- Closes the lower end of a servo's housing, under its circuit board.
- Datum: centre of the bottom face, z up, in mm. Nothing may stand below z 0.
- Metal case above, from z 5.5: outline 40.5 × 20.2, with a rebate in its end of 38.9 × 18.6, 1 deep, and a notch in its +x wall, 5.6 wide and up to z 6.7, for the upper part of the grommet's neck.
- Four screws come from below at x ±18, y ±7.8: Ø2, heads Ø3.8 × 1.66. They clamp the whole housing.
- Board: 31 × 15.8, underside at z 3.7, low chips beneath its middle. It hangs from the motor at x −9.75 and from the grommet, and the servo must survive a 1 m drop in its parcel.
- Rubber grommet in the +x wall, centred on z 5.4: neck 5.9 × 2.9; inner end 8.2 × 5.2 and 2.5 long, behind the wall.
- Quantity: 50,000 a year.

A tray whose shapes all open up or down comes out of a plain two-part mould, so I mould it in PA6-GF30. The core also forms the screw holes and the grommet's notch.

The corners are cut back so that the heads seat at z 2.1. They end at 0.44, clear of the bottom face. Above each seat a column, joined to the walls, passes the clamping force to the case's rim.

The floor is 1.2 mm thick, which leaves 2.5 mm under the board for the chips. At the four corners the inside steps up to z 3.4. If a drop bends the board's corners down, they land there after 0.3 mm.

Lips 0.8 mm high nest in the case's rebate with 0.1 mm of play, and a chamfer leads them in. The notch is 5.6 mm wide, 0.3 mm less than the grommet's neck, so closing the housing squeezes the rubber. A bed behind the wall takes the grommet's inner end.

The part in CadQuery (millimetres):

```python
"""Bottom cover."""

from math import radians, tan
import cadquery as cq

LENGTH, WIDTH, CORNER_R = 40.5, 20.2, 0.4
WALL = 1.2
SIDE_DRAFT, DRAFT = 0.5, 1
Z_SCREW_SEAT = 2.1
Z_CASE = 5.5
SCREW_X, SCREW_Y = 18, 7.8
SCREW_HOLE = 2.2
CORNERS = [(sx * SCREW_X, sy * SCREW_Y) for sx in (1, -1) for sy in (1, -1)]
SKIRT, COLUMN_R = 1.7, 2.1  # thickness of the side walls, radius of the screw columns
RIM = 0.8
LIP_H = 0.8
LIP_PLAY = 0.1
LEAD_IN = 0.3
Z_BEVEL, BEVEL_ANGLE, BEVEL_R = 2.7, 20, 1
RECESS_X, RECESS_Y, RECESS_R = 15, 4.7, 2
Z_STEP = 3.4
Z_MOTOR = 22.7
MOTOR_L = 18
BOARD_T = 1
Z_BOARD = Z_MOTOR - MOTOR_L - BOARD_T  # it is soldered flat against the motor's brush cap
WIRE_D = 1.4
Z_LEAD = Z_BOARD + BOARD_T + WIRE_D / 2
NOTCH_W = 5.6
NOTCH_H = 2.6
GRIP_L = 2.5
GRIP_W = 8.2
GRIP_H = 5.2


def lean(height, angle):
    return height * tan(radians(angle))


def rounded(length, width, radius):
    return cq.Sketch().rect(length, width).vertices().fillet(radius)


def level(z):
    return cq.Workplane("XY", origin=(0, 0, z))


def lips():
    """Four straight lips that nest in a rebate of the middle case."""
    ring = (
        level(Z_CASE)
        .rect(LENGTH - 2 * (RIM + LIP_PLAY), WIDTH - 2 * (RIM + LIP_PLAY))
        .rect(LENGTH - 2 * SKIRT, WIDTH - 2 * SKIRT)
        .extrude(LIP_H)
    )
    corners = level(Z_CASE).pushPoints(CORNERS).rect(2 * COLUMN_R + 1, 2 * COLUMN_R + 1).extrude(LIP_H)
    return ring.cut(corners).faces(">Z").edges("<X or >X or <Y or >Y").chamfer(LEAD_IN)


side_h, column_h = Z_CASE - Z_BEVEL, Z_CASE - Z_SCREW_SEAT

# Side walls and bevelled base, cut back at the corners for the screw heads
walls = level(Z_CASE).placeSketch(rounded(LENGTH, WIDTH, CORNER_R)).extrude(-side_h, taper=SIDE_DRAFT)
inset = 2 * lean(side_h, SIDE_DRAFT)
bevel = 2 * lean(Z_BEVEL, BEVEL_ANGLE)
base = (
    cq.Workplane("XY")
    .placeSketch(
        rounded(LENGTH - bevel, WIDTH - bevel, 2 * BEVEL_R),
        rounded(LENGTH - inset, WIDTH - inset, CORNER_R - inset / 2).moved(cq.Location(cq.Vector(0, 0, Z_BEVEL))),
    )
    .loft()
)
cover = walls.union(base).faces("<Z").edges().fillet(BEVEL_R)
recesses = (
    cq.Workplane("XY")
    .rarray(2 * RECESS_X + 10, 2 * RECESS_Y + 10, 2, 2)
    .placeSketch(rounded(10, 10, RECESS_R))
    .extrude(Z_SCREW_SEAT, taper=DRAFT)
)
cover = cover.cut(recesses)

# Room for the board, which the four corner steps catch in a knock, and for the parts under it
cover = (
    cover.cut(level(Z_CASE).rect(LENGTH - 2 * SKIRT, WIDTH - 2 * SKIRT).extrude(Z_STEP - Z_CASE))
    .union(level(Z_STEP).pushPoints(CORNERS).circle(COLUMN_R).extrude(Z_CASE - Z_STEP, taper=DRAFT))
    .cut(level(Z_STEP).rect(2 * (RECESS_X - WALL), WIDTH - 2 * SKIRT).extrude(WALL - Z_STEP, taper=DRAFT))
    .cut(level(Z_STEP).rect(LENGTH - 2 * SKIRT, 2 * (RECESS_Y - WALL)).extrude(WALL - Z_STEP, taper=DRAFT))
    .union(lips())
)

# Screw holes, the notch for the grommet and the bed of its inner end
screw_holes = (
    level(Z_CASE)
    .pushPoints(CORNERS)
    .circle(SCREW_HOLE / 2 + lean(column_h, DRAFT))
    .extrude(-column_h, taper=DRAFT)
)
notch = (
    cq.Workplane("XY")
    .box(2 * SKIRT, NOTCH_W, NOTCH_H, centered=(True, True, False))
    .translate((LENGTH / 2 - SKIRT / 2, 0, Z_LEAD - NOTCH_H / 2))
)
grip = (
    cq.Workplane("XY")
    .box(GRIP_L + 2 * LEAD_IN, GRIP_W + 2 * LIP_PLAY, GRIP_H)
    .translate((LENGTH / 2 - SKIRT - GRIP_L / 2 - LEAD_IN, 0, Z_LEAD))
)

result = cover.cut(screw_holes).cut(notch).cut(grip)
```
